Drives the last gear of a robot's tool flange.

- Datum: where this axis meets that of the driving shaft; lengths forward.
- Mitre gear: 10 mm bore, from 11 to 23 mm, cross-drilled for a 3 mm pin at 19 mm.
- Bearings: 12 x 28 x 8 at 23 to 31 mm, and 12 x 24 x 6 at 116 to 122 mm.
- Spur pinion: 10 mm bore, from 122 to 148 mm, cross-drilled for a 3 mm pin at 128 mm. The tooth force acts at 141 mm, beyond the bearings.
- The housing's passage between the bearings is 23 mm wide.
- Peak: 10 Nm and 1,060 N on the pinion's teeth, reversing.
- Runs in oil. Production: 1,500 a year.

The pinion hangs outside its bearings, so the shaft bends most at that end. At the pin hole the moment is 1,060 N × 13 mm = 13.8 Nm. A 10 mm section with a 3 mm hole has a modulus of about 48 mm³, which would make 290 MPa at peak. The load reverses, and the hole about doubles the stress at its mouth, to 580 MPa; tempered 42CrMo4 bears only about 500 MPa without end, so such an end could crack in time if it often ran at peak. The pinion's end is therefore 11.98 mm thick. Its modulus is about 97 mm³, and the stress at the hole's mouth about 280 MPa. That still rules out mild steel, which bears about 180 MPa without end; tempered 42CrMo4 takes it and can still be drilled.

The pinion of the brief, with its 10 mm bore, doesn't go onto this end. Its designer is asked for a 12 mm bore, which leaves 2.75 mm of steel under the teeth; the pin stays where it is. Shaft and pinion must change together.

The steps follow the assembly. Between the bearings the shaft is 15 mm thick, which gives each inner ring a shoulder and passes the 23 mm hole. The bearing seats are 12 mm. The one at 23 mm stands only 1 mm above the mitre gear's end, too low for the usual 0.5 mm lead-in, so its edge has a 0.3 mm chamfer, and the inner ring presses on without scoring. The other stands 0.01 mm above the pinion's end, and needs none. The mitre gear's end is ground to 9.98 mm, and the pinion's to 11.98 mm, so that mitre gear and pinion slide on and are then pinned through.

It is 138 mm long and slender, so it is turned between chuck and tailstock. The two cross holes are drilled in a jig, which keeps them in one plane.

The part in build123d (millimetres):

```python
"""Neck shaft."""

import math
from typing import NamedTuple
from build123d import *

STOCK = 3  # on cast faces that are machined
LEAD = 0.5  # lead-in chamfer of seats and shafts
LOW_LEAD = 0.3  # the same, where a step is too low for that one
PUSH = 0.02  # play of pinned hubs
SPRING_PIN = (3, 16)
O_RING_GROOVE = (1.6, 2.7)
CORD_GROOVE = (1.5, 3)  # milled; the cord is squeezed by a quarter
RING_LEAD = (1, 30)
DRILL_POINT = 140
REACH = 155  # a seat or a flat is clear this far above its level
CENTRE = (0, 0)


def ring(radius, count, first=0, about=CENTRE, step=None):
    """Spots on a circle."""
    angles = [math.radians(first + k * (step or 360 / count)) for k in range(count)]
    return tuple((about[0] + radius * math.cos(a), about[1] + radius * math.sin(a)) for a in angles)


def polar(radius, angle, about=CENTRE):
    return ring(radius, 1, angle, about)[0]


def sign(side):
    return 1 if side[0] == "+" else -1


def opposite(side):
    return "+-"[side[0] == "+"] + side[1]


def point(axis, spot, level):
    u, v = spot
    return {"X": (level, u, v), "Y": (u, level, v), "Z": (u, v, level)}[axis[-1]]


def plane(axis, level):
    return {"X": Plane.YZ.offset(level), "Y": Plane.XZ.offset(-level), "Z": Plane.XY.offset(level)}[axis[-1]]


def facing(side, spot, level):
    """The place of a part whose own z points to that side."""
    return Plane(point(side, spot, level), x_dir=point(side, (1, 0), 0), z_dir=point(side, CENTRE, sign(side))).location


class Seat(NamedTuple):
    """Round faces, bores and counterbores, cut down to a level. mouth: the level of a fit's lead-in; steep: an O-ring goes in."""
    side: str
    spots: tuple
    d: float
    level: float
    mouth: float = None
    steep: bool = False

    @property
    def lead(self):
        """Width and depth of the lead-in."""
        return (RING_LEAD[0], RING_LEAD[0] / math.tan(math.radians(RING_LEAD[1]))) if self.steep else (LEAD, LEAD)


class Mouth(Seat):
    """Only the lead-in of a bore that is cut from its other end."""


class BackFace(Seat):
    """A round face that looks away from the spindle, cut through the bore in its middle."""


class Flat(NamedTuple):
    """A milled face or opening: u0, u1, v0, v1 with round corners."""
    side: str
    box: tuple
    level: float
    r: float = 12


class Groove(Flat):
    """A groove, as for a sealing cord: box and r are its middle line, level its floor."""


class Slot(NamedTuple):
    """A keyway or notch between two spots, milled from a level with a cutter of its width."""
    side: str
    spots: tuple
    level: float
    d: float
    depth: float


class Holes(NamedTuple):
    """Drilled from a level; with a pitch they are tapped to their depth."""
    side: str
    spots: tuple
    level: float
    d: float
    depth: float
    pitch: float = 0
    reamed: bool = False
    tip: float = DRILL_POINT


def pin_hole(side, spot, d):
    """For a spring pin, right through a shaft or hub of that diameter."""
    return Holes(side, (spot,), d / 2, SPRING_PIN[0], d + 1)


class Gear(NamedTuple):
    module: float
    teeth: int
    start: float
    end: float
    backlash: float = 0.025  # off each tooth

    @property
    def r(self):
        return self.module * self.teeth / 2

    @property
    def tip(self):
        return self.r + self.module


def oblong(u0, u1, v0, v1, r):
    """An outline is a belt round circles (u, v, r), anticlockwise; a negative radius is a hollow."""
    return tuple(dict.fromkeys(((u0 + r, v0 + r, r), (u1 - r, v0 + r, r), (u1 - r, v1 - r, r), (u0 + r, v1 - r, r))))


NECK_BEARINGS = (23, 116)
MITRE_BORE, MITRE_PIN, PINION6_PIN = 10, 19, 128
PINION6_BORE = 12  # with 10, the shaft could crack at the pinion's pin hole
MITRE = Gear(1.5, 18, 9, 23, 0.02)  # start and end are measured from the cones' apex
PINION6 = Gear(1, 20, 134, 148)
HEAD_REAR = 122


def tangents(circles):
    """The straight runs of a belt round circles."""
    runs = []
    for (u0, v0, r0), (u1, v1, r1) in zip(circles, circles[1:] + circles[:1]):
        normal = math.atan2(v1 - v0, u1 - u0) - math.acos((r0 - r1) / math.hypot(u1 - u0, v1 - v0))
        runs.append(((u0 + r0 * math.cos(normal), v0 + r0 * math.sin(normal)), (u1 + r1 * math.cos(normal), v1 + r1 * math.sin(normal)), normal))
    return runs


def belt(axis, level, circles, inset=0):
    circles = [(u, v, r - inset) for u, v, r in circles]
    with BuildSketch(plane(axis, level)) as outline:
        if len(circles) == 1:
            with Locations(circles[0][:2]):
                Circle(circles[0][2])
        else:
            runs = tangents(circles)
            with BuildLine():
                for (u, v, r), before, after in zip(circles, runs[-1:] + runs, runs):
                    sweep = (after[2] - before[2]) % math.tau - (math.tau if r < 0 else 0)
                    ThreePointArc(before[1], polar(r, math.degrees(before[2] + sweep / 2), (u, v)), after[0])
                    Line(after[0], after[1])
            make_face()
    return outline.sketch


def polygon(on, corners):
    """A sketch through (u, v) or (u, v, corner radius)."""
    with BuildSketch(on) as outline:
        with BuildLine():
            Polyline(*[c[:2] for c in corners], close=True)
        make_face()
        for c in corners:
            if len(c) > 2:
                fillet(outline.vertices().sort_by_distance((*c[:2], 0))[0], c[2])
    return outline.sketch


def broken(profile, lead=LEAD):
    """A turned profile (radius, level) with a lead-in on each square outside corner, but not where a side is 2.2 leads or shorter, or the radius 3.5 or less."""
    area = sum(a[0] * b[1] - b[0] * a[1] for a, b in zip(profile, profile[1:] + profile[:1]))
    points = []
    for a, b, c in zip(profile[-1:] + profile, profile, profile[1:] + profile[:1]):
        back, on = Vector(a) - Vector(b), Vector(c) - Vector(b)
        if b[0] > 3.5 and on.cross(back).Z * area > 0 and abs(on.dot(back)) < 1e-6 and min(back.length, on.length) > 2.2 * lead:
            points += [tuple(Vector(b) + way.normalized() * lead)[:2] for way in (back, on)]
        else:
            points.append(b)
    return tuple(points)


def turned(axis, profile, spot=CENTRE, mode=Mode.ADD):
    """Revolves (radius, level) about an axis through a spot."""
    along, across = Vector(point(axis, CENTRE, 1)), Vector(point(axis, (1, 0), 0))
    on = Plane(point(axis, spot, 0), x_dir=across, z_dir=across.cross(along))
    revolve(polygon(on, profile), Axis(on.origin, along), mode=mode)


def sleeve(inner, outer, start, end):
    return ((inner / 2, start), (outer / 2, start), (outer / 2, end), (inner / 2, end))


def prism(axis, circles, start, end, mode=Mode.ADD):
    extrude(belt(axis, start, circles), abs(end - start), dir=point(axis, CENTRE, end - start), mode=mode)


def o_ring_groove(axis, seat, level):
    turned(axis, sleeve(seat - 2 * O_RING_GROOVE[0], seat + 1, level - O_RING_GROOVE[1] / 2, level + O_RING_GROOVE[1] / 2), mode=Mode.SUBTRACT)


def bored_profile(feature):
    """What a feature takes away round each of its spots: (radius, height above its level)."""
    r = feature.d / 2
    if isinstance(feature, Seat):
        if feature.mouth is None:
            return sleeve(0, feature.d, 0, REACH)
        mouth = abs(feature.mouth - feature.level)
        if isinstance(feature, Mouth):
            return ((0, 0), (r + feature.lead[0] * (1 - mouth / feature.lead[1]), 0), (r + feature.lead[0], mouth), (0, mouth))
        return ((0, 0), (r, 0), (r, mouth - feature.lead[1]), (r + feature.lead[0], mouth), (0, mouth))
    core = r - feature.pitch / 2
    depth = feature.depth + 2 * feature.pitch
    thread = ((core, -feature.depth), (r, -feature.depth)) if feature.pitch else ()
    return ((0, -depth - core / math.tan(math.radians(feature.tip / 2))), (core, -depth), *thread, (r, 1), (0, 1))


def cutters(feature):
    """The solids that a feature takes away."""
    if isinstance(feature, BackFace):
        return cutters(Seat(opposite(feature.side), *feature[1:]))
    with BuildPart() as cutter:
        if isinstance(feature, Groove):
            for inset, mode in ((-CORD_GROOVE[1] / 2, Mode.ADD), (CORD_GROOVE[1] / 2, Mode.SUBTRACT)):
                extrude(belt(feature.side, feature.level, oblong(*feature.box, feature.r), inset), CORD_GROOVE[0] + 1, dir=point(feature.side, CENTRE, sign(feature.side)), mode=mode)
        elif isinstance(feature, Flat):
            prism(feature.side, oblong(*feature.box, feature.r), feature.level, feature.level + sign(feature.side) * REACH)
        elif isinstance(feature, Slot):
            prism(feature.side, [(*spot, feature.d / 2) for spot in feature.spots], feature.level - sign(feature.side) * feature.depth, feature.level + sign(feature.side) * STOCK)
        else:
            turned("Z", bored_profile(feature))
    return [cutter.part] if isinstance(feature, (Flat, Slot)) else [facing(feature.side, spot, feature.level) * cutter.part for spot in feature.spots]


def machine(features):
    """Takes milled faces, seats and holes out of the piece that is being built: first the faces, then the holes."""
    for kinds in ((Flat, Seat), (Holes, Slot)):
        if tools := [tool for feature in features if isinstance(feature, kinds) for tool in cutters(feature)]:
            add(tools, mode=Mode.SUBTRACT)


def flank(module, teeth, backlash):
    """One flank of an involute tooth from root to tip: (radius, degrees from the tooth's middle)."""
    r, pressure = module * teeth / 2, math.radians(20)
    base, root = r * math.cos(pressure), r - 1.25 * module
    involute = lambda radius: math.tan(math.acos(base / radius)) - math.acos(base / radius)
    half = (math.pi * module / 2 - backlash) / (2 * r) + involute(r)
    start = max(base, root)
    points = [(radius, math.degrees(half - involute(radius))) for radius in (start + (r + module - start) * f for f in (0, 0.15, 0.4, 0.7, 1))]
    return [(root, points[0][1])] * (root < base) + points


def toothed(axis, gear):
    """Cuts the teeth into a turned blank; one stands on the first cross axis."""
    side, step = flank(gear.module, gear.teeth, gear.backlash), 360 / gear.teeth
    fall, rise = [polar(radius, angle) for radius, angle in side], [polar(radius, step - angle) for radius, angle in side]
    with BuildPart(mode=Mode.PRIVATE) as gap:
        with BuildSketch(plane(axis, gear.start - 1)):
            with BuildLine():
                for points in (fall, rise):
                    Spline(*points[-5:])
                    if len(points) > 5:
                        Line(*points[:2])
                Polyline(fall[-1], polar(gear.tip + 1, step / 2), rise[-1])
                Line(fall[0], rise[0])
            make_face()
        extrude(amount=gear.end - gear.start + 2, dir=point(axis, CENTRE, 1))
    add([Rot(*point(axis, CENTRE, k * step)) * gap.part for k in range(gear.teeth)], mode=Mode.SUBTRACT)


class Turned(NamedTuple):
    axis: str
    profile: tuple
    cuts: tuple = ()
    gear: Gear = None
    groove: tuple = None  # of an O-ring: the bore that it seals, and its level
    waist: tuple = None  # a recess with flanks of 45 degrees: diameter, start and end of its floor


def steps(bore, *diameters):
    """A stepped profile. bore and each of diameters: (d, start, end), in rising order; bore may be a list of them, or None."""
    outside = [(d / 2, level) for d, start, end in diameters for level in (start, end)]
    bores = [(0, diameters[0][1], diameters[-1][2])] if bore is None else bore if isinstance(bore, list) else [bore]
    return (*outside, *[(d / 2, level) for d, start, end in bores[::-1] for level in (end, start)])


NECK_SHAFT = Turned("X", steps(None, (MITRE_BORE - PUSH, MITRE.start + 1, NECK_BEARINGS[0]), (12, NECK_BEARINGS[0], NECK_BEARINGS[0] + 8), (15, NECK_BEARINGS[0] + 8, NECK_BEARINGS[1]),
                               (12, NECK_BEARINGS[1], HEAD_REAR), (PINION6_BORE - PUSH, HEAD_REAR, PINION6.end)),
                    tuple(pin_hole("+Y", (x, 0), bore) for x, bore in ((MITRE_PIN, MITRE_BORE), (PINION6_PIN, PINION6_BORE))))
spec = NECK_SHAFT

with BuildPart() as piece:
    turned(spec.axis, broken(broken(spec.profile), LOW_LEAD))  # the second pass breaks the edge of the bearing seat at 23
    if spec.gear:
        toothed(spec.axis, spec.gear)
    if spec.groove:
        o_ring_groove(spec.axis, *spec.groove)
    if spec.waist:
        d, start, end = spec.waist
        turned(spec.axis, ((d / 2, start), (d / 2, end), (d / 2 + 15, end + 15), (d / 2 + 15, start - 15)), mode=Mode.SUBTRACT)
    machine(spec.cuts)

result = piece.part
```
